This part carries a holding brake's torque, up to 3.9 N m, from a sliding friction disc to the motor shaft. The shaft's seat is 15.02 mm in diameter and 10 mm long, with a 4 x 4 x 8 mm key in its middle that stands up to 9 mm from the axis. From the seat's front end, the disc's toothed bore occupies 3.4 to 9.1 mm; the disc floats axially by about 0.1 mm, and the armature behind it starts at 10.9 mm. The disc must be free to slide, with little backlash, and goes on from the rear end of the seat. Room outside is limited to 30 mm diameter, and 10,000 are made a year.

Teeth, bore and keyway all run straight along the axis, which suits pressing and sintering: the die gives the whole section in one stroke, and only the 15 mm bore is sized afterwards. It is 0.02 mm tight on its seat, and the key backs up the grip.

Twelve teeth rise from 22.5 to 26 mm diameter. At their mean radius of 12.1 mm, 3.9 N m is 322 N; shared over twelve flanks about 5.2 mm long and 1.5 mm high, that is 3.4 MPa, low enough for a moulded disc to slide on.

The keyway reaches 9.3 mm from the axis, 0.3 mm above the key. It lies under a tooth, where 3.6 mm of steel remains over its middle and 1.7 mm at its corners. The hub fills the 10 mm seat, so full teeth carry the whole disc. Only the last 0.8 mm at the rear is coned, from 25.6 to 23.3 mm, to lead the disc on.

The model, in build123d:

```python
"""Brake hub."""

import math
from build123d import *

JOURNAL_D = 15
HUB_L = 10
HUB_KEY_W = 4
HUB_KEYWAY = 1.8
DISC_BOSS_D = 33
TEETH, SPLINE_ROOT_D, SPLINE_TIP_D, SPLINE_ROOT_W, SPLINE_TIP_W = 12, 22.5, 26, 3.8, 2.4
HUB_KEY_PLAY = 0.04
HUB_NOSE_L, HUB_LAND = 0.8, 0.2  # the cone that leads the hub into the disc


def polar(radius, angle):
    return radius * math.cos(math.radians(angle)), radius * math.sin(math.radians(angle))


def beside(angle, radius, offset):
    """The point that lies offset to the left of the ray at that angle."""
    (x, y), (u, v) = polar(radius, angle), polar(offset, angle + 90)
    return x + u, y + v


def half_section(*points):
    """The sketch that a round piece is revolved from, through (diameter, z) points."""
    with BuildSketch(Plane.XZ) as half:
        Polygon(*[(d / 2, z) for d, z in points], align=None)
    return half.sketch


def spline_corners(play=0, clear=0):
    """The corners of the hub's spline; play widens each tooth, and clear moves roots and tips outward along the flanks."""
    root, tip = math.sqrt(SPLINE_ROOT_D**2 - SPLINE_ROOT_W**2) / 2, math.sqrt(SPLINE_TIP_D**2 - SPLINE_TIP_W**2) / 2
    narrowing = clear * (SPLINE_ROOT_W - SPLINE_TIP_W) / (tip - root)
    flank = [(x + clear, (width + play - narrowing) / 2) for x, width in ((root, SPLINE_ROOT_W), (tip, SPLINE_TIP_W))]
    tooth = [(x, -y) for x, y in flank] + flank[::-1]
    return [beside(360 / TEETH * i, x, y) for i in range(TEETH) for x, y in tooth]


def hub_nose():
    """What the lead-in cone takes from the rear end of the hub's teeth."""
    foot_d = SPLINE_TIP_D - 2 * HUB_LAND
    with BuildPart() as nose:
        revolve(half_section((foot_d, HUB_L - HUB_NOSE_L), (DISC_BOSS_D, HUB_L - HUB_NOSE_L), (DISC_BOSS_D, HUB_L), (foot_d - 2 * HUB_NOSE_L / math.tan(math.radians(35)), HUB_L)), Axis.Z)
    return nose.part


nose = hub_nose()
with BuildPart() as hub:
    with BuildSketch():
        Polygon(*spline_corners(), align=None)
        Circle(JOURNAL_D / 2, mode=Mode.SUBTRACT)
        Rectangle(JOURNAL_D / 2 + HUB_KEYWAY, HUB_KEY_W + HUB_KEY_PLAY, align=(Align.MIN, Align.CENTER), mode=Mode.SUBTRACT)
    extrude(amount=HUB_L)
    add(nose, mode=Mode.SUBTRACT)

result = hub.part
```
